A robot arm's upper arm is driven on its right; on its left it needs a fixed axle, which this piece carries inside the turret. Datum: the axle, x ahead, z up.

- Cross plates stand at x = 10.5 and −38.5 (facing surfaces), with slots 3.2 × 8.2 mm centred on z = −20.5.
- The floor's top is at z = −24.6. It is 3 mm thick, with notches 4.1 mm long at both ends.
- The turret's vertical axis is at x = −16, 1.7 mm to the right of this piece. A horn lies there on the floor, 15 mm in radius and 1.5 mm thick. Its centre screw, with a 4 mm head, goes in last, from the side and then down.
- The arm's connecting web sweeps across this piece's plane from 12° to 132° above level, 9 mm or more from the axle.
- The axle is an M3 screw that must not turn; load about 20 N at stall.
- 2,000 a year.

The axle must stand still while the arm turns on it, so the screw is drawn tight in a self-formed thread: a 2.6 mm hole in 3 mm acrylic. The plate is laser cut.

Round the axle the plate is a boss of 6 mm radius. That leaves 4.7 mm of wall and stays 3 mm inside the web's sweep. From the boss the edge runs straight down to the front cross plate and in a hollow of 60 mm radius to the rear one, below the swinging arm.

An 8 mm tab at each end enters the cross plates, and two 4 mm feet drop into the floor's notches, so the plate can't lean.

Over the horn the lower edge is cut back by 2 mm across 31 mm, 0.5 mm clear of the arms. In the middle an arch 10 mm wide and 10 mm high lets the centre screw in. About 8 mm of plate remains above it at the narrowest.

The model, in build123d:

```python
"""Inner plate. Carries the axle on the upper arm's left: a screw drawn tight in it, which never turns.

Drawn flat, with the axle at the origin: x is ahead, y is the brief's z, and the thickness runs to the right.
"""

import math
from build123d import *

SHEET = 3
PILOT_D = 2.6  # an M3 screw forms its own thread in it, tight enough to stay as set; a smaller hole cracks acrylic
CORNER_R = 2
TAB_CHAMFER = 0.6  # leads a tab into its slot
DRIVEN_Z = 9.4  # from the top of the base servo's ears up to the underside of the turret's floor
HORN_T = 1.5
HORN_R = 15
POST_L = 22
FOOT_H = 3
BASE_Z = FOOT_H
DECK_Z = BASE_Z + POST_L - SHEET
SHOULDER_X, SHOULDER_Z = 16, BASE_Z + 56
CROSS_X = (12, -40)
CROSS_Z = -20.5
CROSS_H = 18
FLOOR_Z = DECK_Z + DRIVEN_Z - SHOULDER_Z
INNER_BOSS_R, INNER_SWEEP_R, INNER_SWEEP_FROM = 6, 60, 130
INNER_TAB, INNER_FOOT = 8, 4
ARCH_W, ARCH_H = 10, 10  # lets the base horn's centre screw in
HORN_ROOM = 0.5  # between the inner plate and the base horn's arms


def polar(r, angle, origin=(0, 0)):
    return (origin[0] + r * math.cos(math.radians(angle)), origin[1] + r * math.sin(math.radians(angle)))


def bearing(a, b):
    return math.degrees(math.atan2(b[1] - a[1], b[0] - a[0]))


def tangent_point(point, centre, r, hand):
    """Where a line from the point touches the circle."""
    return polar(r, bearing(centre, point) + hand * math.degrees(math.acos(r / math.dist(point, centre))), centre)


def holes(d, *points):
    with Locations(*points):
        Circle(d / 2, mode=Mode.SUBTRACT)


def windows(length, width, *points):
    with Locations(*points):
        Rectangle(length, width, mode=Mode.SUBTRACT)


def tab(x, y, heading, width, length=SHEET):
    """A tab that stands out from the edge at (x, y)."""
    half = [(0, width / 2), (length - TAB_CHAMFER, width / 2), (length, width / 2 - TAB_CHAMFER)]
    with Locations(Location((x, y), heading)):
        Polygon(*[(u, -v) for u, v in half], *half[::-1], align=None)


BETWEEN_FRONT, BETWEEN_REAR = CROSS_X[0] - SHEET / 2, CROSS_X[1] + SHEET / 2  # inner faces of the cross plates

sole, top = FLOOR_Z + SHEET, CROSS_Z + CROSS_H / 2
front, rear = (BETWEEN_FRONT, top), (BETWEEN_REAR, top)
boss_front, boss_rear = tangent_point(front, (0, 0), INNER_BOSS_R, 1), polar(INNER_BOSS_R, INNER_SWEEP_FROM)
with BuildPart() as plate:
    with BuildSketch():
        with BuildLine():
            Polyline(rear, (BETWEEN_REAR, FLOOR_Z), (BETWEEN_FRONT, FLOOR_Z), front, boss_front)
            RadiusArc(boss_front, boss_rear, -INNER_BOSS_R)
            RadiusArc(boss_rear, rear, INNER_SWEEP_R)
        make_face()
        tab(BETWEEN_FRONT, CROSS_Z, 0, INNER_TAB)
        tab(BETWEEN_REAR, CROSS_Z, 180, INNER_TAB)
        windows(BETWEEN_FRONT - BETWEEN_REAR - 2 * INNER_FOOT, 2 * SHEET, ((BETWEEN_FRONT + BETWEEN_REAR) / 2, FLOOR_Z))
        with Locations((-SHOULDER_X, sole)):
            RectangleRounded(2 * (HORN_R + HORN_ROOM), 2 * (HORN_T + HORN_ROOM), HORN_ROOM, mode=Mode.SUBTRACT)
            RectangleRounded(ARCH_W, 2 * ARCH_H, CORNER_R, mode=Mode.SUBTRACT)
        holes(PILOT_D, (0, 0))
    extrude(amount=SHEET)

result = plate.part
```
